Once in each avoiding manoeuvre, this cam makes one turn on a 12 mm shaft and works the bolt that locks one of a rover's tracks. From the shaft's axis, the bolt's pivot lies 60 mm forward and 31 mm down. Its follower nose, of 1 mm radius, is 65 mm from the pivot, and a spring presses it against the cam with about 18 N. The bolt is fully in at a cam radius of 12 mm and clear from about 16, but under load the structure can give another 4 mm at the bolt. It should be in for about 260 degrees and must be out by 42 degrees before home. The cam must then come home by itself and stay there. At most 8 N m is available, without oil or grease, at 462 °C; the cam carries a bonded dry lubricant. We build two a year.

All the work is in the outline, so the cam is laser-cut from 7.94 mm stainless 420 and hardened, with the bore ground.

At home the nose lies in a hollow of 17.5 mm radius, where the bolt is clear. To leave, it has to climb a lip of 22 mm, which holds the cam in place. Just past the lip, 20 degrees from home, the edge falls to 12 mm and the spring drops the bolt in.

The ramp starts 100 degrees before home and reaches 24 mm at 44 degrees, ahead of the 42 allowed. It goes well past 16 mm to take up the give in the structure. It rises 12 mm in 56 degrees, so 8 N m can push the nose with about 650 N, less friction. From the top the edge slopes back to the hollow, and the bolt's own spring turns the cam home. That slope is 21 to 28 degrees steep, so the nose runs down it only while friction stays below 0.38. Bare steel can exceed that at this heat, so the edge must have its dry lubricant before the cam is fitted.

A 3 mm spring pin fixes it, since that accepts a drilled hole in a hardened piece.

The model, in build123d:

```python
"""Steering cam, drawn at home about the shaft's axis: -x is forward, +y is up, and it turns clockwise seen from +z.
At home the bolt's nose rests in its hollow. Past the lip it drops, and the bolt is in until the ramp has drawn it, about 80 degrees before home, or 60 if the structure gives its 4 mm.
From 40 degrees before home the nose runs down the slope and turns the cam home."""

from math import acos, atan2, cos, degrees, dist, radians, sin, sqrt
from build123d import *

UP, DOWN, FAR, NEAR, REAR, FRONT = (Vector(v) for v in ((0, 0, 1), (0, 0, -1), (0, 1, 0), (0, -1, 0), (1, 0, 0), (-1, 0, 0)))


def polar(r, angle, about=(0, 0)):
    return (about[0] + r * cos(radians(angle)), about[1] + r * sin(radians(angle)))


def bearing_of(p, q):
    return degrees(atan2(q[1] - p[1], q[0] - p[0]))


def between(p, to_p, q, to_q):
    """The point at these distances from p and q, to the left of the line from p to q."""
    d = dist(p, q)
    return polar(to_p, bearing_of(p, q) + degrees(acos((d * d + to_p ** 2 - to_q ** 2) / (2 * d * to_p))), p)


def beside(p, dx, dy):
    return (p[0] + dx, p[1] + dy)


CHEEK = 7.94
SLAB = 19.05
SLIP = 0.02
SHAFT_D = 12
HUB_Z = 107
WHEELBASE = 1012
LEAN = 226
LOWER_FRONT = ((LEAN - WHEELBASE) / 2, HUB_Z)
FLOOR_Z = 48
M = 2
PINION_Z = 18
SPRINGS = {"Tension spring": (2.8, 16, 5, 31.5, 28, "closed"), "Gate spring": (2, 14, 20, 68, 84, "hooks"), "Light spring": (0.8, 8, 44, 48, 61, "hooks"),
           "Bolt spring": (1.8, 19, 6, 40, 24, "closed"), "Selector spring": (2, 17, 11, 53.5, 40, "closed"),
           "Trip spring": (7.5, 60, 3.5, 74, 59, "closed"), "Feed spring": (1.6, 18, 16, 90, 50, "closed")}
BOX_Z = 103
RING_Z = 44
CAM_M, CAM_PINION_Z, CAM_WHEEL_Z = 1.25, 17, 69
CENTRES = M * (PINION_Z + RING_Z) / 2
OUTPUT = (LOWER_FRONT[0] + sqrt(CENTRES ** 2 - (HUB_Z - BOX_Z) ** 2), BOX_Z)
CAMSHAFT = beside(OUTPUT, CAM_M * (CAM_PINION_Z + CAM_WHEEL_Z) / 2, 0)
CAM_BASE = 12
CAM_TOP = 24
BOLT_GUIDE_X = CAMSHAFT[0] - 50.5 - SLAB
BOLT_PIVOT = (BOLT_GUIDE_X + SLAB / 2, FLOOR_Z + SPRINGS["Bolt spring"][4])
BOLT_TAIL = 65
BOLT_NOSE_R = 1
STEER_HOME = 17.5
STEER_LIP = [(STEER_HOME, -2), (STEER_HOME, 2), (22, 14), (22, 20), (CAM_BASE, 18)]
STEER_RAMP = [(CAM_BASE, -100), (CAM_TOP, -44), (CAM_TOP, -40)]
BOLT_NOSE = between(CAMSHAFT, STEER_HOME + BOLT_NOSE_R, BOLT_PIVOT, BOLT_TAIL)
STEER_WAY = bearing_of(CAMSHAFT, BOLT_NOSE)


def drill(d, start, way, depth, point=False):
    """A hole from start along way; point: it ends in the drill's cone."""
    plane = Plane(start, z_dir=way)
    add(Solid.make_cylinder(d / 2, depth, plane), mode=Mode.SUBTRACT)
    if point:
        add(Solid.make_cone(d / 2, 0, 0.3 * d, plane.offset(depth)), mode=Mode.SUBTRACT)


def outline(points):
    """A face through corners; a pair of points is an arc through the first to the second."""
    edges, here = [], points[0]
    for p in [*points[1:], points[0]]:
        arc = not isinstance(p[0], (int, float))
        if arc or dist(here, p) > 1e-6:
            edges.append(Edge.make_three_point_arc(here, *p) if arc else Edge.make_line(here, p))
        here = p[1] if arc else p
    return Face(Wire(edges))


face = lambda r, angle: polar(r, STEER_WAY + angle)
arc = lambda p, q: (face((p[0] + q[0]) / 2, (p[1] + q[1]) / 2), face(*q))
foot, crest, brow = STEER_RAMP
with BuildPart() as part:
    with BuildSketch() as sketch:
        add(outline([*(face(*p) for p in STEER_LIP), (face(CAM_BASE, 180), face(*foot)), arc(foot, crest), face(*brow), arc(brow, STEER_LIP[0])]))
        fillet(sketch.vertices(), 0.8)
        Circle((SHAFT_D + SLIP) / 2, mode=Mode.SUBTRACT)
    extrude(amount=CHEEK)
    drill(3, (0, -CAM_TOP, CHEEK / 2), FAR, 2 * CAM_TOP)

result = part.part
```
